- Four of these hang a payload plate from the two round rails under a survey drone.
- Rail: carbon tube, 12 mm outside, 10 mm bore. Its axis is the datum. It must not be drilled, and the piece must be able to slide to a new place along it.
- Payload plate: 2.5 mm thick, its top face 9 mm below the rail's axis, with 3.4 mm holes 11.5 mm to each side of the axis. Screws can be reached only from below.
- Room: the hub plate's underside is 11 mm above the rail's axis.
- Load: 5 kg on the plate, 3 g in a landing, so 37 N down on each; vibration from the rotors.
- Taking the payload off should also free the grip on the rail.
- 80 a year.

Friction must hold the rail, and the screws that carry the plate can do that work as well. The clamp is a milled 7075-T6 block, 32 x 18 mm and 8 mm along the rail, with a 12.02 mm bore. A 1.2 mm slit opens the bore to one side.

On the slit side the M3 screw passes freely through the lower half and threads into the upper half. Tightening it from below closes the slit on the tube and pulls the plate up at the same time. On the other side the block is solid, and its screw simply holds the plate. Undoing the payload therefore frees the clamp to slide.

The 18 mm height puts the lower face on the plate, 9 mm under the axis, and leaves 2 mm to the hub plate. About 3 mm of metal stays above and below the bore, thin enough to flex when the slit closes. The load of 37 N is small, so nothing needs to be heavier.

The model, in CadQuery:

```python
"""Rail clamp. The rail's axis is z, and +y is up, toward the hub plate."""

import cadquery as cq

SIDES = (1, -1)
M3_CLEAR = 3.4
SLIT = 1.2
RAIL_D = 12
CLAMP_T = 8
CLAMP_H = 18
CLAMP_W = 32
CLAMP_SCREW_Y = 11.5


def clamp_plan():
    return (
        cq.Workplane("XY")
        .box(CLAMP_W, CLAMP_H, CLAMP_T)
        .edges("|Z").edges("<Y").fillet(1)
        .edges("|Z").edges(">Y").fillet(2)
    )


screw_holes = (
    cq.Workplane("XZ")
    .pushPoints([(s * CLAMP_SCREW_Y, 0) for s in SIDES])
    .circle(1.5)
    .extrude(CLAMP_H, both=True)
)
clearance = (
    cq.Workplane("XZ")
    .center(CLAMP_SCREW_Y, 0)
    .circle(M3_CLEAR / 2)
    .extrude(CLAMP_H)
)
slit = cq.Workplane("XY").box(CLAMP_W, SLIT, CLAMP_T, centered=(False, True, True))

clamp = (
    clamp_plan()
    .faces(">Z").workplane(origin=(0, 0, 0))
    .hole(RAIL_D + 0.02)
    .cut(screw_holes)
    .cut(clearance)
    .cut(slit)
)

result = clamp
```
